- Closes the lower end of each corner post in a wafer dryer's stand, holds a levelling foot, and gives the cabinet's panels a ledge to stand on.
- Datum: the post's axis and its lower end, 70 mm above the floor. The post is 40 mm square 304 tube.
- The foot's M12 stud lies on the axis. It screws up and down for levelling, and its top is about 30 mm above the post's lower end. A 6 mm lock nut tightens from below.
- Panels 10 mm thick lie against the post's two outward faces, which differ from corner to corner. Their lower edges are level with the post's end. Nothing may stand out past them, 30 mm from the axis.
- The stand's lowest rails, also 40 mm square, are welded to the post's two inward faces. Their undersides are level with the post's end.
- The foot's spanner hexagon reaches 24 mm above the floor and must stay accessible.
- Load: 200 kg on two diagonal feet, 200 × 9.81 / 2 = 981 N.
- Wet floor; the edges can be touched.
- 160 a year.

A 60 mm square plate covers the 40 mm post and leaves a 10 mm ledge, exactly the thickness of the panels that stand on it. The ledge runs round all four sides, though each corner uses only two. That way one plate fits every corner and cannot be welded on the wrong way round.

It is sawn from 12 mm flat bar in 304, which welds to the post and stands up to a wet floor. The rails cover the post's inward faces, so the weld runs along the two outward ones, just where the panels stand. A plain 3 mm fillet there would hold the panels' square edges 3 mm off the post. The post's designer is therefore asked for a 2 mm bevel at 45° on the lower end of those two faces. The weld fills it and is dressed flush with post and ledge, and the plate's top stays flat. Left and right posts are one piece turned end for end, so the bevel is ground only once the rails are on and it is plain which end is the lower. The M12 thread goes right through the middle, so the stud can pass up into the hollow post as the foot is adjusted. At 12 mm the thread is as deep as its own diameter, nearly seven turns, and the 981 N needs no separate nut welded on. The lock nut bears on the flat underside.

The edges stay exposed below the panels, where hands reach in to level the machine. The plates are therefore tumbled to take off the saw's burrs, and passivated.

CAD program (FreeCAD, mm):

```python
"""Foot plate. Stands out round its post, so that the panels rest on it."""

import FreeCAD as App
import Part
from FreeCAD import Vector

SHEET = 10
TUBE = 40
FOOT_T = 12

side = TUBE + 2 * SHEET
plate = Part.makeBox(side, side, FOOT_T, Vector(-side / 2, -side / 2, -FOOT_T))
hole = Part.makeCylinder(12 / 2, FOOT_T, Vector(0, 0, -FOOT_T))

result = plate.cut(hole)
Part.show(result)
```
